Please keep our battery in place. It is a soft 155 g lithium pack in a combat robot that gets hit from any side and may land upside down. It is changed between bouts, sliding out sideways together with your part.

Datum: the pack's centre on the floor plate, x outward from the robot's middle, y along the pack. The pack is 35 in x, 73 in y and 31 high, on foam that squeezes to 2. At its +y end, around x = −6 and 20 up, it has two 4 mm leads and a 12.5 x 4 balance socket. The plug on the leads, 15.6 x 8, must pass out. Two 10-24 screws come up through the floor at x = −7, y = ±46.3, their tips 9.1 up. A 2 mm signal lead runs along x = −23.5. A spinning ring passes 55 above the plate. A steel upright stands beyond the +y end, its nearest corner at x = 5, y = 50; the box slides out past it, outward and toward −y. One a year.

For a single box with pockets and an opening, printing in nylon powder needs no tool, and PA12 is tough enough to take knocks. The loose powder is tipped out through the open side.

The box is open below and goes over the pack. The floor closes it, and the foam presses the pack against the roof, so it is held whichever way up the robot lands. Inside it is 35.6 x 73.6 x 33, which is 0.3 of play round the pack. With 3 mm walls it stands 36 high, 19 under the ring.

A slot at the +y end, from x = −0.5 to 15.5, lets the plug through and keeps the balance socket in reach. It is 28 high and open at the floor, because the pack goes in from below with its leads on. Under a closed window 12 up, the 4 mm leads would have to pass the wall in 0.6 of play, which would crush them. The ear beside the slot is trimmed to x = −0.5, which leaves 1.6 of nylon beside its nut. The pack goes in turned over about its length, so that its leads come out around x = +6, clear of the ear, and bend back over it in the 10 before the upright.

Two ears, 10 high, take the floor screws. Each has a pocket for a square nut, open at the ear's end, so the nut slides in and cannot turn. About 3 mm of nylon lies above it.

CAD program (CadQuery, mm):

```python
"""Pack box. Open below: the pack's foam pad lies on the floor plate, and presses it against the roof. With its two screws out it slides from under the spinning ring, pack and all.
The origin is the pack's centre on the floor plate; sizes named _R count from the robot's middle."""

import cadquery as cq

PLAY = 0.3
UNC10_CLEAR = 5.2
SQUARE_NUT_W, SQUARE_NUT_H = 9.53, 3.18
DRIVE_NUT_Z = 3.4
PACK_L, PACK_W, PACK_H, PACK_R, PAD_T = 73, 35, 31, 113, 2
BOX_WALL, BOX_EAR_R, BOX_EAR_W, BOX_EAR_L, BOX_EAR_H = 3, 106, 15, 13, 10  # a box shuts the pack in, 19 under the spinning ring
BOX_L, BOX_W, BOX_H = PACK_L + 2 * (PLAY + BOX_WALL), PACK_W + 2 * (PLAY + BOX_WALL), PACK_H + PAD_T + BOX_WALL
BOX_SCREW_SIDE = (BOX_L + BOX_EAR_L) / 2
OUTLET_R, OUTLET_W, OUTLET_H = 120.5, 16, 28  # a slot for the leads and balance socket of the pack, which lies turned over
LOW = (True, True, False)

ear = BOX_EAR_R - PACK_R
ears = (
    cq.Workplane("XY", origin=(ear, 0, 0))
    .box(BOX_EAR_W, BOX_L + 2 * BOX_EAR_L, BOX_EAR_H, centered=LOW)
    .edges("|Z").fillet(BOX_WALL)
)
cavity = cq.Workplane("XY").box(BOX_W - 2 * BOX_WALL, BOX_L - 2 * BOX_WALL, BOX_H - BOX_WALL, centered=LOW)
outlet = (
    cq.Workplane("XY", origin=(OUTLET_R - PACK_R, BOX_L / 2, 0))
    .box(OUTLET_W, 3 * BOX_EAR_L, OUTLET_H, centered=LOW)  # open at the floor, for the leads; it trims the ear as well
)
box = (
    cq.Workplane("XY")
    .box(BOX_W, BOX_L, BOX_H, centered=LOW)
    .edges("|Z").fillet(BOX_WALL)
    .faces(">Z").edges().fillet(BOX_WALL - 1)
    .union(ears)
    .cut(cavity)
    .cut(outlet)
)
for side in (-1, 1):
    screw = (
        cq.Workplane("XY", origin=(ear, side * BOX_SCREW_SIDE, 0))
        .circle(UNC10_CLEAR / 2)
        .extrude(BOX_EAR_H)
    )
    nut = (
        cq.Workplane("XY", origin=(ear, side * (BOX_SCREW_SIDE + BOX_WALL / 2), DRIVE_NUT_Z))
        .box(SQUARE_NUT_W + PLAY, SQUARE_NUT_W + PLAY + BOX_WALL, SQUARE_NUT_H + PLAY, centered=LOW)
    )
    box = box.cut(screw).cut(nut)

result = box
```
